Inside a welded box beam, cross walls keep the section square when it twists. The box is 232 mm wide and 400 mm high inside, and carries a shear flow of about 17 N/mm. A cable conduit of 101.6 mm outside diameter runs through its centre, which is the datum, and is welded to each wall. The rubber bush in the conduit's end has a collar of 107 mm. On the two outermost walls a signal box, 80 mm wide, 95 mm high and 0.3 kg, must sit above the conduit; its two M6 screws lie at (-28, 35) and (28, -35) mm from its own centre. There is no access behind the wall. Nine go into each beam, so 108 a year.

One drawing serves all nine places: every wall gets the signal box's threads, although only two use them. That is cheaper than keeping two nearly equal plates apart.

The plate fills the section, 232 x 400 mm, and is welded along three edges before the box's last wall goes on. Strength does not set the thickness, since 17 N/mm on 8 mm is only 2 MPa. The threads do: with no access behind, M6 must hold in the plate itself, and 8 mm gives it 1.3 diameters.

The central hole is 104 mm. A hole of 102 mm would leave a conduit of nominal size 0.2 mm all round. That is too little: ordinary welded tube may be 1% over size, here 102.6 mm, and then it wouldn't go in. 104 mm leaves 0.7 mm round the thickest tube and 1.2 mm round a nominal one, which a fillet weld still closes. The walls are tacked with the conduit through them, so that their holes line up. I put the signal box's centre 137 mm above it. The box then starts at 89.5 mm, 36 mm clear of the bush's collar, and ends 15 mm below the chord. Laser-cut S235, with the M6 holes drilled and tapped.

The part in build123d (millimetres):

```python
"""Diaphragm."""

from build123d import *

def around(point, pattern):
    return [(point[0] + u, point[1] + v) for u, v in pattern]


BEAM_Y = 535
BEAM = 600
CHORD_H = 100
GAP = BEAM - 2 * CHORD_H
TRUSS_D = 100
FIELD_BOX_Z = 137
WEB_T = 4
BACK_Y = 821
DIAPHRAGM_T = 8
WEB_Y = BEAM_Y + TRUSS_D / 2
DIAPHRAGM_HOLE = 104  # the conduit, 101.6 mm, may be 1% over size
SMALL_BOX_SCREWS = [(-28, 35), (28, -35)]


def holes(points, d, depth, plane=Plane.XY):
    """Holes that start on the plane and go along its normal."""
    with Locations(plane), Locations(*points):
        Cylinder(d / 2, depth, align=(Align.CENTER, Align.CENTER, Align.MIN), mode=Mode.SUBTRACT)


def rounded(w, h, r, point=(0, 0), plane=Plane.XY):
    with BuildSketch(plane) as sketch:
        with Locations(point):
            RectangleRounded(w, h, r) if r else Rectangle(w, h)
    return sketch.sketch


def slab(w, h, r, z0, z1, point=(0, 0), plane=Plane.XY, mode=Mode.ADD):
    extrude(rounded(w, h, r, point, plane.offset(z0)), amount=z1 - z0, mode=mode)


def plate(size, *patterns, point=(0, 0)):
    """A flat piece: size is (length, width, corner radius, thickness), each pattern (points, hole diameter)."""
    with BuildPart() as part:
        slab(*size[:3], 0, size[3], point)
        for points, d in patterns:
            holes(points, d, size[3])
    return part.part


result = plate((BACK_Y - WEB_Y - WEB_T, GAP, 0, DIAPHRAGM_T), ([(0, 0)], DIAPHRAGM_HOLE), (around((0, FIELD_BOX_Z), SMALL_BOX_SCREWS), 6))
```
